Under the heel of a walker's boot, this part takes the load of a leg frame to the ground. The datum is the boot's middle, at the part's underside. The frame's upright, 6 mm thick and 58 mm long, stands 66 mm outboard. It is fixed 14 mm up, at 14 mm before and behind the middle. A plastic heel cup seats on faces 57 mm to each side, and is also fixed 14 mm up, at its middle. The upright brings 460 N, and a stone may lie under the boot's middle. A rubber sole is bonded underneath. The part works in mud and grit, and 200 are needed a year.

The stone sets the thickness. The ankle above the upright rolls freely, so it is the wearer's heel, pressing on the inboard half, that keeps the plate level. With the ground's push at the middle, the floor bends most right over the stone, 66 mm from the upright: 460 N × 66 mm = 30 N m on a section 58 mm wide. At 3.5 mm that is 256 MPa, against about 500 for 7075. At 2.5 mm it would be 502, which leaves nothing for a stumble.

Milling from solid gives a thin floor and a thick wall in one piece, with no weld to soften the alloy. The outboard wall is 6 mm thick, 42 mm long and 21 mm high. It is threaded M4 for the upright's two screws and keeps the upright from leaning. Outside it the floor runs on for 6 mm, as a ledge for the upright to stand on.

The cup's screw head sinks into a 9 mm counterbore, 3 mm deep, so that the upright can lie flat over it. The inboard tab holds only the cup, so it is 3 mm thick and 14 mm wide.

The part in FreeCAD (millimetres):

```python
"""Heel plate. A stirrup that the wearer's heel holds down. Its thick wall keeps the heel bracket upright."""

import math
import FreeCAD as App
import Part
from FreeCAD import Vector

M4_CLEAR = 4.5
M4_HEAD_ROOM = 9
BRACKET_T = 6
SOLE_T = 5
SOLE_L = 58
HEEL_SCREWS = (-14, 14)
HEEL_SCREW_Z = 19
STIRRUP_T, STIRRUP_L, STIRRUP_WALL, STIRRUP_TAB, STIRRUP_R = 3.5, 42, 6, 3, 7
HEEL_R = 49
CUP_T = 2
CUP_GAP = 15
FOOT_Y = CUP_GAP + CUP_T + HEEL_R
CUP_SEAT = FOOT_Y - BRACKET_T / 2 - STIRRUP_WALL
IN = Vector(0, 1, 0)


def outline(corners):
    """A polygon through corners (x, y), each rounded if it is given as (x, y, radius)."""
    points, ends, edges = [Vector(c[0], c[1], 0) for c in corners], [], []
    for k, (corner, p) in enumerate(zip(corners, points)):
        back, on = points[k - 1] - p, points[(k + 1) % len(points)] - p
        back.normalize()
        on.normalize()
        radius, half = sum(corner[2:]), back.getAngle(on) / 2
        middle = back + on
        middle.normalize()
        start, end = [p + way * (radius / math.tan(half)) for way in (back, on)]
        ends.append((start, p + middle * (radius / math.sin(half) - radius), end, radius))
    for k, (start, middle, end, radius) in enumerate(ends):
        if (start - ends[k - 1][2]).Length > 1e-6:
            edges.append(Part.LineSegment(ends[k - 1][2], start).toShape())
        if radius:
            edges.append(Part.Arc(start, middle, end).toShape())
    return Part.Face(Part.Wire(edges))


def sole_outline():
    half = [(SOLE_L / 2, -FOOT_Y - BRACKET_T / 2, 2), (SOLE_L / 2, 10, 40), (SOLE_L / 2 - 10, CUP_SEAT + STIRRUP_TAB, 12)]
    return outline(half + [(-x, *rest) for x, *rest in half[::-1]])


screws = HEEL_SCREW_Z - SOLE_T
plate = sole_outline().extrude(Vector(0, 0, STIRRUP_T))
upright = App.Rotation(Vector(1, 0, 0), 90)
for y, x, t in ((-CUP_SEAT, STIRRUP_L / 2, STIRRUP_WALL), (CUP_SEAT + STIRRUP_TAB, STIRRUP_R, STIRRUP_TAB)):  # wall and tab
    face = outline([(-x, 0), (x, 0), (x, screws + STIRRUP_R, STIRRUP_R), (-x, screws + STIRRUP_R, STIRRUP_R)])
    face.Placement = App.Placement(Vector(0, y, 0), upright)
    side = face.extrude(Vector(0, -t, 0))
    side = side.cut(Part.makeCylinder(M4_CLEAR / 2, t, Vector(0, y - t, screws), IN))
    # The hole stays clear of the sole, so the sides can be joined to it as they are
    plate = plate.fuse(side)
plate = plate.removeSplitter()

outside = -CUP_SEAT - STIRRUP_WALL
plate = plate.cut(Part.makeCylinder(M4_HEAD_ROOM / 2, STIRRUP_WALL - STIRRUP_TAB, Vector(0, outside, screws), IN))
for x in HEEL_SCREWS:
    plate = plate.cut(Part.makeCylinder(2, STIRRUP_WALL, Vector(x, outside, screws), IN))  # M4

result = plate.removeSplitter()
Part.show(result)
```
